We need the driven wheel for the middle stage of a three-stage spur reducer, 1,000 a year. It meshes with a steel pinion of 14 teeth, module 0.8, 20°, profile shift +0.3, at 22.8 mm centres.

It sits on a shaft seat 10.02 in diameter and 8.5 long, against a shoulder, with a 3 x 3 x 6 parallel key that stands 1.2 mm out of the shaft. Taking that shoulder as zero, the neighbouring wheels have their faces at -1.5 and +9, and the two pinions that drive the latter start at +8.5. All four overlap this one in side view. It must touch none of them.

The motor puts 4 N m through it at peak, before losses. The worst case is 5.9 N m, when someone forces the hand drive. It runs at about 330 rpm in grease, in both directions, and the drive's mass counts.

Centres of 22.8 at module 0.8 make 57 teeth in all, so this wheel has 43. Its shift of -0.3 balances the pinion's and keeps the centre distance. The worst tooth force is 5.9/0.0172 = 343 N. I hob it in 16MnCr5, case-harden it, and grind the bore.

A width of 8 mm from the shoulder leaves 1.5 mm to one neighbouring wheel, 1 mm to the other, and 0.5 mm to the two pinions, which is the least gap.

The 10 mm bore is 0.02 tight on its seat. Even counting only the metal inside the holes, that grip carries roughly 20 N m, so the key is a safeguard. Its keyway has 0.3 mm corner radii, because sharp ones could crack in hardening.

Eight 5 mm holes on a radius of 11 take out mass. They leave about 2.5 mm under the tooth roots and 3.5 mm to the bore, and the keyway points between two of them.

CAD program (build123d, mm):

```python
"""Second wheel."""

import math
from collections import namedtuple
from build123d import *

LEAD = 0.3  # lead-in at both ends of the bore
Gear = namedtuple("Gear", "module teeth shift backlash")
SECOND_WHEEL = Gear(0.8, 43, -0.3, 0.05)
PRESSURE_ANGLE = 20


def tip_d(gear):
    return gear.module * (gear.teeth + 2 + 2 * gear.shift)


def polar(p, distance, angle):
    return p[0] + distance * math.cos(math.radians(angle)), p[1] + distance * math.sin(math.radians(angle))


WebHoles = namedtuple("WebHoles", "count d r")
SECOND_HOLES = WebHoles(8, 5, 11)
Key = namedtuple("Key", "w length shaft hub corner")
SECOND_KEY = Key(3, 6, 1.8, 1.4, 0.3)
SECOND_SEAT_D = 10
SECOND_WHEEL_W = 8
HANGING = (Align.CENTER, Align.CENTER, Align.MAX)


def above(spots, z):
    """Places for features that are cut down from the level z."""
    return Locations(*[(x, y, z) for x, y in spots])


def below(spots, z):
    """Places for features that are cut up from the level z."""
    return Locations(*[Location((x, y, z), (180, 0, 0)) for x, y in spots])


def seat(d, depth, lead=LEAD):
    """A flat-bottomed bore with its lead-in."""
    pocket(d, depth)
    Cone(d / 2, d / 2 + lead, lead, align=HANGING, mode=Mode.SUBTRACT)


def pocket(d, depth):
    Cylinder(d / 2, depth, align=HANGING, mode=Mode.SUBTRACT)


def toothed(gear):
    """The outline of an involute gear, with a tooth on +x."""
    alpha = math.radians(PRESSURE_ANGLE)
    pitch_r, tip_r = gear.module * gear.teeth / 2, tip_d(gear) / 2
    base_r, root_r = pitch_r * math.cos(alpha), tip_r - 2.25 * gear.module
    thickness = gear.module * (math.pi / 2 + 2 * gear.shift * math.tan(alpha)) - gear.backlash

    def half(r):  # half the angle that a tooth takes at this radius
        angle = math.acos(min(base_r / r, 1))
        return math.degrees(thickness / (2 * pitch_r) + math.tan(alpha) - alpha - math.tan(angle) + angle)

    root_fillet = 0.3 * gear.module
    start_r = max(base_r, root_r + root_fillet)
    radii = [start_r + (tip_r - start_r) * (k / 4) ** 1.5 for k in range(5)]
    flank = [(root_r, half(root_r) + math.degrees(0.8 * root_fillet / root_r)), (root_r + 0.35 * root_fillet, half(root_r + root_fillet) + math.degrees(0.3 * root_fillet / root_r))]
    flank += [(r, half(r)) for r in radii]
    pitch, edges = 360 / gear.teeth, []
    for middle in (k * pitch for k in range(gear.teeth)):
        rising = [polar((0, 0), r, middle - a) for r, a in flank]
        falling = [polar((0, 0), r, middle + a) for r, a in reversed(flank)]
        edges += [Edge.make_spline([Vector(p) for p in rising]),
                  Edge.make_three_point_arc(rising[-1], polar((0, 0), tip_r, middle), falling[0]),
                  Edge.make_spline([Vector(p) for p in falling]),
                  Edge.make_three_point_arc(falling[-1], polar((0, 0), root_r, middle + pitch / 2), polar((0, 0), root_r, middle + pitch - flank[0][1]))]
    return Face(Wire(edges))


def wheel(gear, width, bore, key):
    with BuildPart(mode=Mode.PRIVATE) as blank:
        extrude(toothed(gear), amount=width)
        with above([(0, 0)], width):
            seat(bore, width)
        with below([(0, 0)], 0):
            seat(bore, width)
        with BuildSketch():
            RectangleRounded(bore / 2 + key.hub, key.w, key.corner, align=(Align.MIN, Align.CENTER))
        extrude(amount=width, mode=Mode.SUBTRACT)
    return blank.part


def web_spots(holes):
    """The keyway points between two of them."""
    return [polar((0, 0), holes.r, (k + 0.5) * 360 / holes.count) for k in range(holes.count)]


with BuildPart() as gear:
    add(wheel(SECOND_WHEEL, SECOND_WHEEL_W, SECOND_SEAT_D, SECOND_KEY))
    with Locations(*web_spots(SECOND_HOLES)):
        Hole(SECOND_HOLES.d / 2)

result = gear.part
```
